- Job: lead a robot's harness up through its hollow first axis and keep the gear grease away from it.
- Datum: the underside of the base's roof, heights upward. The pipe is fitted from below and stands still.
- The roof has a 66 mm H7 bore, 18.4 mm long. At its lower end is a recess, 69.2 mm across and 2.8 mm deep, for an O-ring of 65.5 × 2.
- Four M6 threads on an 80 mm circle, on the base's diagonals, run right through the roof into the grease; thread lock on the screws seals them.
- From 57 to 139 mm up, a gear with a 68 mm bore turns round the pipe.
- From 141 to 151 mm, a lip seal for a 65 mm shaft turns on it, 170 degrees each way.
- A rubber cap closes the space 164 mm up.
- The harness is about 20 mm thick and must twist freely inside. Rubber bushes for a 58 mm tube line both ends.
- 1,500 a year.

The pipe is a still shaft for the seal and a smooth duct for the cables, so I turn it from C45 and blacken it. The 65 mm diameter on which the seal runs needs a ground finish, which is still to be specified.

The bore is 58 mm, to suit the bushes, which leaves a 3.5 mm wall and plenty of room round a 20 mm harness. Outside, 65 mm clears the turning gear by 1.5 mm all round.

The lowest 18 mm is 65.96 mm across and centres the pipe in the roof. Because the seal's track is about 1 mm smaller, it passes up through the bore without scraping. The O-ring is squeezed between this step and the recess.

A 94 mm flange, 6 mm thick, closes the recess from below and takes four M6 screws on an 80 mm circle. The pipe ends 159 mm up, 5 mm under the cap.

That end enters the seal from the grease side, against the lip. A plain 0.5 mm chamfer would leave it 64 mm across, while an unstretched lip is smaller still, so it could fold or cut the lip. I therefore taper the end from 65 to 61 mm at 20 degrees to the axis, over 5.5 mm, and round the taper's edges, 2 mm at the seal's track and 0.5 mm at the tip. The taper starts 153.5 mm up, clear of the seal, and leaves a 1 mm land, its rounded edge included, beside the bore's chamfer. The upper bush goes in after the pipe has passed the seal.

CAD program (OpenSCAD, mm):

```openscad
// Cable pipe.

$fn = 192;

LEAD_IN = 0.5;
SLIP = 0.04;
CLEAR = 6.6;  // M6, ISO 273, medium
BASE_ROOF = 193;
PIPE = 65;
PIPE_BORE = 58;
PIPE_FLANGE = 6;
PIPE_TOP = 352;
FLANGE_D = 94;
SCREW_CIRCLE = 80;
SEAT = PIPE + 1 - SLIP;
SEAT_END = 18;
TAPER = 5.5;  // length, and diameter at the tip: the upper end enters the lip seal against its lip
TAPER_END = 61;
TAPER_ROUND = 2;
TIP_ROUND = 0.5;

top = PIPE_TOP - BASE_ROOF;
taper_angle = atan((PIPE - TAPER_END) / 2 / TAPER);
seat_chamfer = (SEAT - PIPE) / 4;
eps = 0.01;

function arc(centre, radius, start, end, steps = 12) =
    [for (k = [0:steps])
        let (a = start + (end - start) * k / steps)
        centre + radius * [cos(a), sin(a)]];

// The (radius, z) section of the pipe, with its edges chamfered
module section() {
    polygon(concat(
        [
            // flange
            [FLANGE_D / 2 - LEAD_IN, -PIPE_FLANGE],
            [FLANGE_D / 2, -PIPE_FLANGE + LEAD_IN],
            [FLANGE_D / 2, -LEAD_IN],
            [FLANGE_D / 2 - LEAD_IN, 0],
            // seat
            [SEAT / 2, 0],
            [SEAT / 2, SEAT_END - seat_chamfer],
            [SEAT / 2 - seat_chamfer, SEAT_END],
            [PIPE / 2, SEAT_END]
        ],
        // the taper replaces the upper chamfer
        arc([PIPE / 2 - TAPER_ROUND, top - TAPER - TAPER_ROUND * tan(taper_angle / 2)],
            TAPER_ROUND, 0, taper_angle),
        arc([TAPER_END / 2 - TIP_ROUND * tan((90 - taper_angle) / 2), top - TIP_ROUND],
            TIP_ROUND, taper_angle, 90),
        [
            // bore
            [PIPE_BORE / 2 + LEAD_IN, top],
            [PIPE_BORE / 2, top - LEAD_IN],
            [PIPE_BORE / 2, -PIPE_FLANGE + LEAD_IN],
            [PIPE_BORE / 2 + LEAD_IN, -PIPE_FLANGE]
        ]
    ));
}

module screw_holes() {
    for (a = [45:90:315])
        rotate([0, 0, a])
            translate([SCREW_CIRCLE / 2, 0, -PIPE_FLANGE - eps])
                cylinder(d = CLEAR, h = PIPE_FLANGE + 2 * eps);
}

difference() {
    rotate_extrude() section();
    screw_holes();
}
```
